Before a robot loads a chuck, it blows the chips off. This piece carries the air from the hand's aluminium block to a point just ahead of the gripper.

Take the mouth of the block's air hole as origin, x out of the hole, y toward the gripper's side.
- The hole is 4.1 mm wide and 30 mm deep. Air at 6 bar enters at its far end, which must stay open.
- The jet must aim at x 104, y 143.
- The gripper leans out at 45° in between. Its body stays behind a line from (0, 13) to (25, 38), its fingers behind one from (24, 45) to (101, 122); the piece must keep outside both, with 5 mm to spare.
- The hand moves fast, among chips and coolant.
- Each hand has two, one per gripper: 200 a year.

Air has to go out, round a gripper and back across its front. A steel tube with one bend does that, with no joint that could leak.

The tube is 4 mm outside with a 0.75 mm wall, so it slides into the 4.1 mm hole and has a 2.5 mm bore. 10 mm of it sits in the hole, where it is bonded; the other 20 mm stays open for the air.

It runs 28 mm straight out, past the gripper's body, then bends by 64° and goes on for 88 mm. The jet leaves about 65 mm short of its target. The bend's radius is 10 mm, two and a half diameters, which a mandrel-free bender manages without flattening the tube much.

The jet pushes back with 0.6 x 4.9 = 3 N, about 31 mm off the hole's mouth. That bends the tube there at about 17 MPa. It is blackened, which gives modest rust protection and leaves the fit in the hole unchanged.

The model, in FreeCAD:

```python
"""Nozzle. The origin is the far end of the air hole, so the hole's mouth is at x = 30."""

import math

import FreeCAD as App
import Part
from FreeCAD import Vector

NOZZLE_D = 4
NOZZLE_WALL = 0.75
NOZZLE_IN = 20
NOZZLE_OUT = 58
NOZZLE_BEND = 64
NOZZLE_R = 10
NOZZLE_RUN = 88


def make_disc(x, radius):
    circle = Part.Circle(Vector(x, 0, 0), Vector(1, 0, 0), radius)
    return Part.Face(Part.Wire(circle.toShape()))


def make_ring(x):
    outer = make_disc(x, NOZZLE_D / 2)
    return outer.cut(make_disc(x, NOZZLE_D / 2 - NOZZLE_WALL)).Faces[0]


def make_nozzle():
    root = make_ring(NOZZLE_IN).extrude(Vector(NOZZLE_OUT - NOZZLE_IN, 0, 0))

    ring = make_ring(NOZZLE_OUT)
    centre = Vector(NOZZLE_OUT, NOZZLE_R, 0)
    axis = Vector(0, 0, 1)
    bow = ring.revolve(centre, axis, NOZZLE_BEND)

    bend = math.radians(NOZZLE_BEND)
    direction = Vector(math.cos(bend), math.sin(bend), 0)
    run = ring.rotated(centre, axis, NOZZLE_BEND).extrude(direction * NOZZLE_RUN)

    return root.multiFuse([bow, run]).removeSplitter()


result = make_nozzle()
Part.show(result)
```
